A small rotor shaft, 1.5 mm in diameter, knurled and vertical, has to be driven at a quarter of the speed of a horizontal motor whose axis crosses it at z 5.3. The motor's pinion has 9 teeth of module 0.3, 20 degrees pressure angle, profile shift 0.2 and a tip radius of 1.68 mm, and lies 4.4 to 7.2 mm from the shaft; bronze bushes 3 mm in diameter end at z 1.3 below and begin at z 9.2 above, in a housing of 7 mm inner radius. The rotor takes up to 4 mN m at 8,700 rpm and pulls upward with up to 0.4 N, which this part must pass to the upper bush; 800,000 a year.

A quarter of the speed from 9 teeth means 36 teeth, and crossing axes mean a face gear. I mould it in acetal, which runs well on both pinion and bronze.

The teeth point down onto the pinion, from 5.25 to 6.15 mm radius. Each is lofted through three sections, because the rolling radius on the pinion is a quarter of the gear's and grows outward. In mid-face the tips reach to 1.1 mm above the motor's axis, so they engage 1.68 - 1.1 = 0.58 mm. The tooth load is only 4 / 5.7 = 0.7 N.

A 1 mm web carries the teeth. The 3.4 mm hub runs from z 1.35 to 9.15, which gives a long grip on the knurl from a 1.48 mm bore. Its top stands 0.05 mm under the upper bush: lift closes that gap, which leaves 0.53 mm of engagement, and the bush then sets the depth of mesh.

Downward the gear needs a stop of its own. The web stands only 0.1 mm over the pinion's tips, and at the teeth's outer ends the flanks, with 0.04 mm of play on each side, close after 0.04 / tan 34° = 0.06 mm. With its foot 0.25 mm over the lower bush, the hub would let a push down on the rotor land on the teeth and the motor's shaft. So it reaches down to z 1.35, 0.05 mm over the lower bush, which takes the push.

The model, in build123d:

```python
"""Crown gear."""

import math
from build123d import *

WALL = 1.0
MOTOR_Z = 5.3
MODULE, PINION_TEETH, CROWN_TEETH, PRESSURE_ANGLE, SHIFT, BACKLASH = 0.3, 9, 36, 20, 0.2, 0.08
PINION_TIP_R = 1.68
CROWN_ROWS, CROWN_HUB_D = ((5.25, 1.1), (5.7, 1.1), (6.15, 1.2)), 3.4  # radius, and the tips' height over the motor's axis
SHAFT_D = 1.5
PRESS = 0.02
BUSH_L = 2
LOWER_BUSH_Z = -0.7
UPPER_BUSH_Z = 9.2


def outline(corners, r=0):
    """A closed polygon, its corners rounded if r is given."""
    sharp = Wire.make_polygon(corners)
    return Face(sharp).fillet_2d(r, sharp.vertices()).outer_wire() if r > 0 else sharp


def stack(*wires):
    return Solid.make_loft(wires, ruled=True)


RATIO = CROWN_TEETH / PINION_TEETH
BASE_R = MODULE * PINION_TEETH / 2 * math.cos(math.radians(PRESSURE_ANGLE))
CROWN_ROOT_Z, CROWN_R = MOTOR_Z + PINION_TIP_R + 0.1, CROWN_ROWS[-1][0] + 0.1
CROWN_HUB_Z = (LOWER_BUSH_Z + BUSH_L + 0.05, UPPER_BUSH_Z - 0.05)  # lift and mesh hold the gear against the upper bush; the lower takes a push down


def half_tooth(r):
    """Half the angle that a tooth of the pinion spans at radius r, in radians."""
    def involute(angle):
        return math.tan(angle) - angle
    pressure = math.radians(PRESSURE_ANGLE)
    return (math.pi / 2 + 2 * SHIFT * math.tan(pressure)) / PINION_TEETH + involute(pressure) - involute(math.acos(min(BASE_R / r, 1)))


def crown_section(r, over_axis):
    """At each radius the crown is a rack that rolls on the pinion at r / RATIO. The teeth engage 0.58; in flight the contact ratio is 1.2."""
    rolling, tip_z, root_z = r / RATIO, MOTOR_Z + over_axis, CROWN_ROOT_Z + 0.02
    slope = math.tan(math.acos(BASE_R / rolling))
    half = rolling * (math.pi / PINION_TEETH - half_tooth(rolling)) - BACKLASH / 2
    tip, root = (half + (z - MOTOR_Z - rolling) * slope for z in (tip_z, root_z))
    root = min(root, r * math.pi / CROWN_TEETH - 0.08)
    return outline([(r, -tip, tip_z), (r, tip, tip_z), (r, root, root_z), (r, -root, root_z)])


(low, high), web, hub = CROWN_HUB_Z, CROWN_ROOT_Z + WALL, CROWN_HUB_D / 2
bore, rim = (SHAFT_D - PRESS) / 2, CROWN_R
with BuildPart() as gear:
    with BuildSketch(Plane.XZ):
        Polygon((bore, low + 0.25), (bore + 0.2, low), (hub - 0.1, low), (hub, CROWN_ROOT_Z), (rim, CROWN_ROOT_Z),
                (rim, web), (hub, web), (hub - 0.05, high), (bore, high), align=None)
    revolve(axis=Axis.Z)
    tooth = stack(*(crown_section(*row) for row in CROWN_ROWS))
    with PolarLocations(0, CROWN_TEETH, start_angle=180 / CROWN_TEETH):
        add(tooth)

result = gear.part
```
